A 110 g block camera has to be held inside a sealed pod that tilts and rolls to any attitude. Measure from the inner face of the pod's rear cap, on the lens axis.

- **Cap:** two M2.5 threads, 8 to each side, 5 above the axis.
- **Camera:** a box 32 wide and 40 high. Its back is 3 ahead of the cap and its underside 20 below the axis. Two M2.5 threads in the underside lie 9 to each side and 20 ahead.
- **Screws:** button heads, 1.4 high.
- **Room:** the pod is 40 wide inside and reaches 26 above and below the axis.

The camera is fitted to the cap on the bench, before the pod is closed. It is dry in there, from -5 to 40 °C outside. Two hundred a year will do.

Only 3 mm separate camera and cap, and both the bracket and its screw heads must fit there. Sheet of 1.5 leaves 1.5 for heads 1.4 high.

Two faces at right angles need one bend, so the bracket is laser-cut from 5052-H32, which bends without cracking, here on an inner radius of 1.5. It needs no tool of its own.

It is 28 wide, narrower than the camera. One leg stands 34 high against the cap; the other runs 26 forward under the camera. Each has two 2.9 holes with 0.4 of play. The camera hides the cap's screws, so these are tightened before it goes on, with the upper face of the lower leg set 20 below the axis. The lower holes then let the lens be centred sideways before their screws are tightened. The lower leg reaches 21.5 below the axis, and its screw heads 22.9, inside the pod's 26.

The model, in build123d:

```python
"""Camera bracket. The origin is on the lens axis, 38 ahead of the cap's inner face; z runs ahead (UP in the code) and y up."""

from build123d import *

UP = (0, 0, 1)
DOWN = (0, 0, -1)
ASTERN = (1, 0, 0)
LEFT, RIGHT = SIDES = (-1, 1)
CLEARANCE = {2: 2.4, 2.5: 2.9, 3: 3.4, 4: 4.5, 5: 5.5}
POD_REAR = -38
ZOOM_BOX = (32, 40, 26)
CAMERA_BRACKET, BRACKET_SHEET = (28, 26, 34), 1.5
CAMERA_SCREWS, CAP_SCREWS = [(side * 9, -18) for side in SIDES], [(side * 8, 5) for side in SIDES]


def on(at, out, turn=0):
    """The place at a point, with z along out."""
    out = Vector(out).normalized()
    across = Vector(UP).cross(out) if abs(out.X) > 0.99 else Vector(ASTERN) - out * out.X
    return Plane(at, across, out).location * Rot(0, 0, turn)


def level(points, z, out=UP):
    return [on((x, y, z), out) for x, y in points]


def drill(places, d, depth):
    with Locations(*places):
        Cylinder(d / 2, depth, align=(Align.CENTER, Align.CENTER, Align.MAX), mode=Mode.SUBTRACT)


floor = -ZOOM_BOX[1] / 2 - BRACKET_SHEET
with BuildPart() as part:
    with BuildSketch(Plane.YZ) as section:
        with Locations((floor, POD_REAR)):
            Rectangle(BRACKET_SHEET, CAMERA_BRACKET[1], align=Align.MIN)
            Rectangle(CAMERA_BRACKET[2], BRACKET_SHEET, align=Align.MIN)
        fillet(section.vertices().sort_by_distance((floor + BRACKET_SHEET, POD_REAR + BRACKET_SHEET))[0], BRACKET_SHEET)
        fillet(section.vertices().sort_by_distance((floor, POD_REAR))[0], 2 * BRACKET_SHEET)
    extrude(amount=CAMERA_BRACKET[0] / 2, both=True)
    drill(level(CAP_SCREWS, POD_REAR, DOWN), CLEARANCE[2.5], BRACKET_SHEET)
    drill([on((x, floor, z), (0, -1, 0)) for x, z in CAMERA_SCREWS], CLEARANCE[2.5], BRACKET_SHEET)

result = part.part
```
